This blade cuts plastic duct of up to 64 mm in a ratcheting hand tool. It turns on a 7.97 mm sleeve between faces 3.0 mm apart. With the sleeve as origin and the blade shut, the duct lies in a cradle of 33 mm radius centred at (13.4, 39.8), and the edge must finish beyond its left side, x = −19.6. It swings back 106° clockwise, where a rounded stop of 3.5 mm radius at (41.4, −30.3) catches it. Pawls with half-round noses 1.9 mm thick push its teeth anticlockwise with up to 2,500 N. The drive pawl moves 7.3 mm a squeeze, some of it lost to play, and a cut may take 20 squeezes. The frame leaves 47.6 mm of radius for the teeth. A 5 mm rivet for the return spring sits at (−6.1, −20.1). Used wet and gritty; 20,000 a year, plus spares.

Edge and teeth both need hardness, so the blade is O1 tool steel at about 56 HRC, blanked from strip, with milled teeth and ground faces. At 2.8 mm thick it has 0.2 mm of side play. PTFE lacquer keeps off rust and lowers drag.

Twenty teeth at 6.6° reach out to 47 mm. One pitch is 5.4 mm of arc, which leaves the pawl 1.9 mm to drop in, and 106° takes 16 squeezes. The gullets are rounded to 1 mm to seat the 0.95 mm noses and ease the stress at the root. The tooth faces are undercut so that the load draws the pawl in.

The shut edge stands at x = −20.7, 1.1 mm past the cradle. It has a 25° included angle for about 1 mm, then a flat bevel of 4° a side, about 17 mm wide, that wedges the plastic apart gently. The edge ends at a round choil in full-thickness steel. A notch of 3.5 mm radius in the back fits the stop.

The part in FreeCAD (millimetres):

```python
"""Blade."""

from math import atan2, cos, degrees, radians, sin, tan
import FreeCAD as App
import Part
from FreeCAD import Vector


def polar(radius, angle, centre=(0, 0)):
    return centre[0] + radius * cos(radians(angle)), centre[1] + radius * sin(radians(angle))


def bearing(start, end):
    return degrees(atan2(end[1] - start[1], end[0] - start[0]))


PIVOT_D = 8
BLADE_T, EDGE_ANGLE, BEVEL_ANGLE, BEVEL_LAND = 2.8, 12.5, 4, 0.15  # angles and land a side
TEETH, TOOTH_PITCH, LAST_TOOTH, TIP_R = 20, 6.6, -135, 47
TOOTH = [(43.7, 0, 1), (TIP_R, -0.9, 0.5), (TIP_R, 0.6, 0.5)]  # (radius, angle, rounding); the gullet fits the pawls' round noses
HORN = [(44.1, -3, 1), (45.3, -3.1, 0.2)]  # the last tooth has only the foot of a ramp behind it, so the holding pawl runs out there
EDGE = [(-20.7, 73), (-20.7, 30.1), (-7.6, 6)]
NOTCH_R = 3.5
BLADE_BACK = [(31.5, -3, 2), (16.7, 44.6, 1), (13.7, 46.9, NOTCH_R), (14.8, 50.6, 1), (6.6, 76.8, 3), (-7, 77, 40)]
BLADE_RELIEF = [(-5.7, 5.1, 2), (-8.5, -1.5, 10), (-8.5, -23.8, 25)]  # the edge ends at a round choil in unground steel
BLADE_STUD = polar(21, -107)
STUD_D = 5


def lean(height, angle):
    return height * tan(radians(angle))


def outline(corners, z=0):
    """A closed outline at height z from corners (x, y, radius)."""
    path = []
    first = end = None
    for before, corner, after in zip(corners[-1:] + corners[:-1], corners, corners[1:] + corners[:1]):
        at, radius = Vector(*corner[:2], z), corner[2]
        back = (Vector(*before[:2], z) - at).normalize()
        ahead = (Vector(*after[:2], z) - at).normalize()
        half = back.getAngle(ahead) / 2
        start = at + back * (radius / tan(half))
        if first is None:
            first = start
        else:
            path.append(Part.LineSegment(end, start).toShape())
        end = at + ahead * (radius / tan(half))
        if radius:
            middle = at + (back + ahead).normalize() * (radius / sin(half) - radius)
            path.append(Part.Arc(start, middle, end).toShape())
    path.append(Part.LineSegment(end, first).toShape())
    return Part.Wire(path)


def blade_corners():
    """The blade's outline, from the horn on; the sector runs on a full pitch behind the first tooth."""
    rows = [HORN + TOOTH, *[TOOTH] * (TEETH - 1), TOOTH[:1]]
    teeth = [(*polar(radius, LAST_TOOTH + k * TOOTH_PITCH + turn), rounding) for k, row in enumerate(rows) for radius, turn, rounding in row]
    return [*teeth, *BLADE_BACK, *((*at, 0) for at in EDGE), *BLADE_RELIEF]


blade = Part.Face(outline(blade_corners(), -BLADE_T / 2)).extrude(Vector(0, 0, BLADE_T))
for at, diameter in (((0, 0), PIVOT_D), (BLADE_STUD, STUD_D)):
    blade = blade.cut(Part.makeCylinder(diameter / 2, BLADE_T + 2, Vector(*at, -BLADE_T / 2 - 1)))

knee = BEVEL_LAND / (lean(1, EDGE_ANGLE) - lean(1, BEVEL_ANGLE))
bevel = [(0, 0), (knee, lean(knee, EDGE_ANGLE)), (25, BEVEL_LAND + lean(25, BEVEL_ANGLE)), (0, BLADE_T)]
for start, end in zip([polar(10, 90, EDGE[0]), EDGE[1]], EDGE[1:]):
    along = bearing(start, end)
    for side in (1, -1):
        points = [Vector(*polar(x, along + 90, start), side * y) for x, y in bevel]
        profile = Part.Face(Part.makePolygon(points + points[:1]))
        blade = blade.cut(profile.extrude(Vector(*end, 0) - Vector(*start, 0)))

result = blade.removeSplitter()
Part.show(result)
```
